Please design the pinion for a 4 mm coreless motor in a toy servo. Datum: the motor's front face on its axis, z along the shaft, mm.

The motor's nose stands 0.2 proud. The shaft is 0.6 across and ends at 1.4; from 0.3 to 0.8 it has a straight knurl of 0.63. The pinion is pressed on first. Motor and pinion then go into the case together, and the pinion passes through a 2.01 hole, which reaches from z 0 to 1.0.

The wheel it drives has 41 teeth, module 0.16, 20°, shift −0.55, tips 6.75 across. Its axis is 3.92 away and its teeth lie from 1.25 to 2.05. Eight teeth are wanted.

The motor gives 0.25 mN·m stalled and 37,600 rpm free. Yearly need: 300,000.

The 2.01 hole caps the diameter. Eight teeth of module 0.16, shifted outward by 0.55, come to 1.73 over their tips, and the plain hub below them is 1.75; both pass.

The hub is there for the knurl. Under the teeth only 0.2 of acetal surrounds the shaft, too little to be cut into by ridges. The hub has 0.56 outside the knurl and is 0.5 long, just the knurl's length. The rest of the 0.59 bore only grips the plain shaft, 0.01 tight.

The bore is 1.1 deep and the top is closed. This lets the mould feed the part on its axis, so it fills evenly round the bore pin. Teeth run from 0.8 to 2.3 above the motor, past both faces of the wheel, and their tips are chamfered at the top, where the wheel comes down into mesh.

Moulded acetal is light and quiet at this speed.

CAD program (build123d, mm):

```python
"""Motor pinion. Its z = 0 is the hub's underside, 0.3 above the motor's front face."""

import math
from build123d import *

PINION_PRESS = 0.01
SMALL_LEAD_IN = 0.05
OUTPUT_X, PIN_X = -4.0, 0.0
STAGES = [(0.16, 8, 41), (0.16, 9, 41), (0.26, 9, 22), (0.23, 7, 27)]
PRESSURE_ANGLE, BACKLASH, TOOTH_CHAMFER = 20, 0.02, 0.1  # half of the backlash comes off each gear; the pinions' tips lead the wheels in
PINION_SHIFTS, PINION_ADDENDUM, WHEEL_ADDENDA = (0.55, 0.5, 0.55, 0.5), 0.85, (1.15, 1.2, 1.1, 1.1)  # in modules
ROOT_GAP, ROOT_ROUND = 0.25, 0.45  # in modules: clearance under the mate's tips, and least height of the round root
FACING = (0, 0, 180, 0)  # the side of each wheel where its pinion stands
MOTOR_X = PIN_X + STAGES[0][0] * (STAGES[0][1] + STAGES[0][2]) / 2
PINION_L, PINION_BORE_L, PINION_HUB_D, PINION_HUB_L = 2.0, 1.1, 1.75, 0.5  # the motor pinion is closed at its top, and a plain hub takes the knurl
MOTOR_SHAFT_D = 0.6
UP = (Align.CENTER, Align.CENTER, Align.MIN)
DOWN = (Align.CENTER, Align.CENTER, Align.MAX)


def level(z):
    return Plane.XY.offset(z)


def circles_at(builder, z, d):
    return [e for e in builder.edges().filter_by(GeomType.CIRCLE) if abs(e.arc_center.Z - z) < 1e-4 and abs(e.radius - d / 2) < 1e-4]


def involute(angle):
    return math.tan(angle) - angle


def stage_radii(stage):
    """Profile shift, tip radius and root radius of the pinion, then of the wheel, whose shift makes up the distance between the axes."""
    module, pinion, wheel = STAGES[stage]
    angle, centres = math.radians(PRESSURE_ANGLE), PIN_X - OUTPUT_X if stage else MOTOR_X - PIN_X
    working_angle = math.acos(module * (pinion + wheel) / 2 * math.cos(angle) / centres)
    pinion_shift = PINION_SHIFTS[stage]
    wheel_shift = (involute(working_angle) - involute(angle)) * (pinion + wheel) / (2 * math.tan(angle)) - pinion_shift
    pinion_tip = module * (pinion / 2 + pinion_shift + PINION_ADDENDUM)
    wheel_tip = module * (wheel / 2 + wheel_shift + WHEEL_ADDENDA[stage])
    floor = centres - module * ROOT_GAP
    return (pinion_shift, pinion_tip, floor - wheel_tip), (wheel_shift, wheel_tip, floor - pinion_tip)


def gear_plan(module, teeth, shift, tip_r, root_r):
    """Involute teeth, one of them on +X. The round roots undercut a small pinion enough to clear its wheel's tips."""
    angle = math.radians(PRESSURE_ANGLE)
    pitch_r = module * teeth / 2
    base_r = pitch_r * math.cos(angle)
    thickness = module * (math.pi / 2 + 2 * shift * math.tan(angle)) - BACKLASH / 2

    def point(r, tooth, side):
        half = thickness / (2 * pitch_r) + involute(angle) - involute(math.acos(min(base_r / r, 1)))
        turn = 2 * math.pi * tooth / teeth + side * half
        return r * math.cos(turn), r * math.sin(turn)

    foot_r = max(base_r, root_r + ROOT_ROUND * module)
    radii = [foot_r + (tip_r - foot_r) * (k / 4) ** 2 for k in range(5)]
    with BuildSketch() as plan:
        with BuildLine():
            for tooth in range(teeth):
                for side in (-1, 1):
                    Spline([point(r, tooth, side) for r in radii])
                RadiusArc(point(tip_r, tooth, -1), point(tip_r, tooth, 1), -tip_r)
                ThreePointArc(point(foot_r, tooth, 1), point(root_r, tooth + 0.5, 0), point(foot_r, tooth + 1, -1))
        make_face()
    return plan.sketch


def pinion_plan(stage):
    module, teeth, _ = STAGES[stage]
    return gear_plan(module, teeth, *stage_radii(stage)[0]).rotate(Axis.Z, FACING[stage] + 180)


def pinion_teeth(stage, z0, z1):
    """A pinion from z0 to z1, its tips chamfered at the top, where the wheel comes down into mesh."""
    end_r = stage_radii(stage)[0][1] - TOOTH_CHAMFER
    with BuildPart() as teeth:
        extrude(level(z0) * pinion_plan(stage), z1 - z0, dir=(0, 0, 1))
        with Locations((0, 0, z1)):
            Cone(end_r + z1 - z0, end_r, z1 - z0, align=DOWN, mode=Mode.INTERSECT)
    return teeth.part


with BuildPart() as pinion:
    Cylinder(PINION_HUB_D / 2, PINION_HUB_L, align=UP)
    add(pinion_teeth(0, PINION_HUB_L, PINION_L))
    Cylinder((MOTOR_SHAFT_D - PINION_PRESS) / 2, PINION_BORE_L, align=UP, mode=Mode.SUBTRACT)
    chamfer(circles_at(pinion, 0, MOTOR_SHAFT_D - PINION_PRESS), SMALL_LEAD_IN)

result = pinion.part
```
